- Front of a bathroom wall rail: the only piece seen, matt black, plain face, closed ends. Within 800 × 40 mm.
- Datum: middle of the steel carrier's back; x along, y up, z into the room. Wall at z = -0.5; front below z = 14.5.
- Carrier: 654 long, flanges' outer faces at y = ±11, edges at z = 7. Upturned tabs, 8 wide, z 8.5 to 10: six reach y = 14 at x = ±62.5, ±187.5, ±297.5; eight inside the channel reach y = -5.5 at x = ±50, ±137, ±229, ±321.
- Steel tongue, usable as a stop: x -28 to -4, z 7 to 10.
- M3 locking screw from below at x = -16, z = 6; when tight, its tail ends at y = -14.5.
- Wall-screw heads reach z = 4.5.
- Accessory noses, 8 thick and 3 deep, wedge behind both long edges.
- Loads: 49 N down, 60 mm off the wall, with the rail level or upright (then toward -x); 100 N outward.
- Removable undamaged; 10 to 50 °C, wet.
- 50,000 a year.

The cover must hold on fourteen steel tabs, yet come off unharmed, so it slides on and nothing snaps. It is hung 13 mm to the left, swung in and pushed right until a rib meets the tongue. Only the locking screw keeps it from sliding back: its tail stands 3 mm deep in the lower wall. With the rail upright, 49 N on 3 × 3 mm is 5.4 MPa, far below the 40 MPa or so at which ABS yields.

It is injection-moulded in black ABS, 700 × 33 mm, with a 2.5 mm face. Behind the rim it narrows by 4 mm a side, which makes room for the accessories' noses.

Six pockets in the upper wall take the upper tabs by 2.1 mm. Eight hooks, each a bar on three legs, catch the lower tabs by 2.5 mm and stay 0.2 mm clear of the screw heads. These undercuts are milled after moulding with one 9 mm T-slot cutter, so the mould needs only a side pin for the 3.6 mm lock hole.

ABS outgrows steel by about 0.9 mm at the farthest upper tab over 40 K; each pocket has 1.5 mm to spare.

Seven heels on the lower lip bear on the wall when a load tips the cover.

The model, in FreeCAD:

```python
"""Cover."""

import FreeCAD as App
import Part
from FreeCAD import Vector
import math

LENGTH, HEIGHT, DEPTH = 700, 33, 12.5
RIM, CORNER_R, EDGE_R = 3.5, 3.5, 0.8
RIM_Z = DEPTH - RIM
INSET = 4  # the taper behind the rim, a side: the groove for the accessories' hooks
SCOOP_H, SCOOP_R = 20.5, 3
DRAFT, TEXTURE_DRAFT = 0.6, 2  # the outside has a fine matte texture
SHEET, BEND_R = 1.5, 1.5
OUTER_R = BEND_R + SHEET
CARRIER_H = 22
FLANGE = 7
UPPER_Y, LOWER_Y = CARRIER_H / 2, SHEET - CARRIER_H / 2  # the flanges' top faces
UPPER_X = (-297.5, -187.5, -62.5, 62.5, 187.5, 297.5)  # tabs of the upper flange
LOWER_X = (-321, -229, -137, -50, 50, 137, 229, 321)  # tabs of the lower flange
TAB_W = 8
UPPER_RISE = 3
TAB_FRONT = FLANGE + OUTER_R
TONGUE_W = 24
LOCK_X, LOCK_Z = -16, 6  # the set screw's thread in the lower flange: its tongue stands clear of the middle wall screw's head
WALL = 2.5
FLOOR_Z = DEPTH - WALL
ROOM_L, ROOM_H, ROOM_R, FLOOR_R = 688, 23, 2.3, 0.8
TRAVEL, AIM = 13, 2  # the cover is hung this far to the left, give or take, and pushed home
GROWTH = 1.5  # room beside a tab for the warm cover
PLAY, REST_DRAFT = 0.2, 3  # of the ribs before and over the flanges
RIB, RIB_X = 1.5, (-265, -100, 100, 265)
HOOK_L, HOOK_LEG, HOOK_Z = 12, 8.8, 4.7  # they clear the wall screws' heads
LEDGE = 0.9  # above the upper flange: here a pocket's edge wedges into the tab's bend and takes out the play
CUTTER_D, POCKET_D = 9, 1.6  # the T-slot cutter that makes the pockets
POCKET_Y = UPPER_Y + UPPER_RISE - CUTTER_D / 2  # the cover hangs on the upper tabs' tips
HOOK_Y = LOWER_Y + BEND_R
UNDERCUT_Y = (HOOK_Y - ROOM_H / 2) / 2  # the cutter's neck runs between hook and wall
RELIEF_Y = UPPER_Y + LEDGE - CUTTER_D / 2
POCKET_FROM, POCKET_TO = -TAB_W / 2 - GROWTH, TAB_W / 2 + TRAVEL + AIM
UNDERCUT_TO = (HOOK_L + CUTTER_D) / 2 + 1
RAMP_X, RAMP_L, RAMP_H = 7.5, 3, 0.6  # lead-in from a pocket's wide end to its tight one
GATE_X, GATE_W, GATE_Y = 25, 8, -15.2  # the gate is cut back to this flat behind the rim
HEELS, HEEL_PITCH, HEEL_L, HEEL_H = 7, 104, 20, 0.4
LOCK_HOLE = 3.6  # ISO 273 coarse: the set screw's tail stands in it as a cross pin

UP = Vector(0, 0, 1)


def joined(arcs):
    """A closed outline of arcs with straight lines between them."""
    edges = []
    for arc, following in zip(arcs, arcs[1:] + arcs[:1]):
        edges += [arc, Part.makeLine(arc.Vertexes[-1].Point, following.Vertexes[0].Point)]
    return Part.Wire(edges)


def rounded(length, height, radius, z):
    """A rectangle with rounded corners."""
    x, y = length / 2 - radius, height / 2 - radius
    corners = ((x, y, 0), (-x, y, 90), (-x, -y, 180), (x, -y, 270))
    return joined([Part.makeCircle(radius, Vector(cx, cy, z), UP, a, a + 90) for cx, cy, a in corners])


def block(length, height, radius, z, depth, draft, edge_r):
    """A rounded block that narrows upward, with a fillet around its top."""
    inset = depth * math.tan(math.radians(draft))
    bottom = rounded(length, height, radius, z)
    top = rounded(length - 2 * inset, height - 2 * inset, radius - inset, z + depth)
    solid = Part.makeLoft([bottom, top], True, True)
    top_face = max(solid.Faces, key=lambda face: face.CenterOfMass.z)
    return solid.makeFillet(edge_r, top_face.Edges)


def bar(x, y, length, width, depth, draft):
    """A bar that stands on the floor and narrows toward the wall."""
    outlines = []
    for z, inset in ((FLOOR_Z, 0), (FLOOR_Z - depth, depth * math.tan(math.radians(draft)))):
        a, b = length / 2 - inset, width / 2 - inset
        corners = ((-a, -b), (a, -b), (a, b), (-a, b), (-a, -b))
        outlines.append(Part.makePolygon([Vector(x + dx, y + dy, z) for dx, dy in corners]))
    return Part.makeLoft(outlines, True, True)


def slot(start, end, y, z, depth):
    """What the cutter clears on its way from start to end."""
    r = CUTTER_D / 2
    outline = joined([
        Part.makeCircle(r, Vector(end, y, z), UP, -90, 90),
        Part.makeCircle(r, Vector(start, y, z), UP, 90, 270),
    ])
    return Part.Face(outline).extrude(Vector(0, 0, depth))


def scoop_outline(z, offset):
    """The outline of the right end's scoop at a height, widened by an offset."""
    end, mouth = LENGTH / 2, HEIGHT / 2 - CORNER_R
    slant = math.atan2(mouth - SCOOP_H / 2, INSET)
    r = SCOOP_R + offset
    cx = end - INSET + SCOOP_R
    cy = SCOOP_H / 2 + SCOOP_R * (math.tan(slant) - 1 / math.cos(slant))
    tx, ty = cx - r * math.sin(slant), cy + r * math.cos(slant)
    mx, my = end + offset, mouth + offset * (math.tan(slant) + 1 / math.cos(slant))
    middle = math.radians(135) + slant / 2
    ax, ay = cx + r * math.cos(middle), cy + r * math.sin(middle)
    edges = Part.makePolygon(
        [Vector(tx, -ty, z), Vector(mx, -my, z), Vector(mx, my, z), Vector(tx, ty, z)]
    ).Edges
    edges += [
        Part.Arc(Vector(tx, ty, z), Vector(ax, ay, z), Vector(cx - r, cy, z)).toShape(),
        Part.makeLine(Vector(cx - r, cy, z), Vector(cx - r, -cy, z)),
        Part.Arc(Vector(cx - r, -cy, z), Vector(ax, -ay, z), Vector(tx, -ty, z)).toShape(),
    ]
    return Part.Wire(edges)


def hook_outline(z, inset):
    """A hook's outline at a height, drawn in by its draft: a bar on three legs."""
    c, r, tip = (HOOK_L - RIB) / 2, RIB / 2 - inset, HOOK_LEG - inset
    m = r * math.sqrt(0.5)

    def point(x, y):
        return Vector(x, HOOK_Y + RIB / 2 + y, z)

    legs = [
        (c + r, 0),
        (c + r, tip),
        (c - r, tip),
        (c - r, r),
        (r, r),
        (r, tip),
        (-r, tip),
        (-r, r),
        (-c + r, r),
        (-c + r, tip),
        (-c - r, tip),
        (-c - r, 0),
    ]
    edges = [
        Part.makeLine(point(-c, -r), point(c, -r)),
        Part.Arc(point(c, -r), point(c + m, -m), point(c + r, 0)).toShape(),
    ]
    edges += Part.makePolygon([point(x, y) for x, y in legs]).Edges
    edges.append(Part.Arc(point(-c - r, 0), point(-c - m, -m), point(-c, -r)).toShape())
    return Part.Wire(edges)


def moulded_cover():
    """The cover as it leaves the mould."""
    stop_x = (LOCK_X - (TONGUE_W + RIB) / 2, LOCK_X + (TONGUE_W + RIB) / 2 + TRAVEL + AIM)

    # Face and rim
    cover = block(LENGTH, HEIGHT, CORNER_R, RIM_Z, RIM, TEXTURE_DRAFT, EDGE_R)

    # Taper toward the wall
    back = rounded(LENGTH - 2 * INSET, HEIGHT - 2 * INSET, CORNER_R, 0)
    outline = rounded(LENGTH, HEIGHT, CORNER_R, RIM_Z)
    cover = cover.fuse(Part.makeLoft([back, outline], True, True))

    # A scoop in each end
    widening = RIM_Z * math.tan(math.radians(TEXTURE_DRAFT))
    scoop = Part.makeLoft([scoop_outline(0, widening), scoop_outline(RIM_Z, 0)], True, True)
    cover = cover.cut(scoop).cut(scoop.mirror(Vector(0, 0, 0), Vector(1, 0, 0)))

    # Room for the carrier: straight, as the mould has no lifters to follow the taper
    cover = cover.cut(block(ROOM_L, ROOM_H, ROOM_R, 0, FLOOR_Z, DRAFT, FLOOR_R))

    # Cross ribs; two of them end the tongue's travel
    rib_h = FLOOR_Z - FLANGE - PLAY
    cover = cover.fuse([bar(x, 0, RIB, ROOM_H + WALL, rib_h, DRAFT) for x in RIB_X + stop_x])

    # Rests over the upper flange at the lock, which run out into the wall; the lower wall keeps the cover from lifting
    rest_y = (CARRIER_H + RIB) / 2
    cover = cover.fuse([bar(x, rest_y, 2 * RIB, RIB, FLOOR_Z, REST_DRAFT) for x in stop_x])

    # Hooks for the lower tabs: each a bar on three legs
    inset = (FLOOR_Z - HOOK_Z) * math.tan(math.radians(DRAFT))
    hook = Part.makeLoft([hook_outline(FLOOR_Z, 0), hook_outline(HOOK_Z, inset)], True, True)
    cover = cover.fuse([hook.translated(Vector(x, 0, 0)) for x in LOWER_X])

    # Heels on the lower edge: a tipping load bears on the wall here
    heel_w = (HEIGHT - ROOM_H) / 2 - INSET
    heels = []
    for i in range(HEELS):
        x = (i - (HEELS - 1) / 2) * HEEL_PITCH
        corner = Vector(x - HEEL_L / 2, -ROOM_H / 2 - heel_w, -HEEL_H)
        heels.append(Part.makeBox(HEEL_L, heel_w, HEEL_H, corner))
    cover = cover.fuse(heels)

    # Hole for the set screw
    return cover.cut(
        Part.makeCylinder(LOCK_HOLE / 2, HEIGHT / 2, Vector(LOCK_X, LOWER_Y, LOCK_Z), Vector(0, -1, 0))
    )


# The pockets are cut after moulding: without lifters, the mould could form them only through windows in the rim
cover = moulded_cover().removeSplitter()
ledge_z = TAB_FRONT - POCKET_D
ramp = Part.Face(
    Part.Wire(Part.makeCircle(CUTTER_D / 2, Vector(RAMP_X, 0, ledge_z), UP))
).extrude(Vector(RAMP_L, 0, -RAMP_H))

# Pockets in the upper wall and slots under the hooks, each with a wide end and a ramp
for row, y, end in ((UPPER_X, POCKET_Y, POCKET_TO), (LOWER_X, UNDERCUT_Y, UNDERCUT_TO)):
    for start, depth in ((POCKET_FROM, POCKET_D), (RAMP_X + RAMP_L, -RAMP_H)):
        cover = cover.cut([slot(x + start, x + end, y, ledge_z, depth) for x in row])
    for x in row:
        cover = cover.cut(ramp.translated(Vector(x, y, 0)))

# Relief for the upper tabs' bends
cover = cover.cut(
    [slot(x + POCKET_FROM, x + POCKET_TO, RELIEF_Y, ledge_z - RAMP_H, POCKET_D) for x in UPPER_X]
)

# Flat where the gate was
cover = cover.cut(
    slot(GATE_X - GATE_W / 2, GATE_X + GATE_W / 2, GATE_Y - CUTTER_D / 2, RIM_Z, -RIM_Z)
)

result = cover.removeSplitter()
Part.show(result)
```
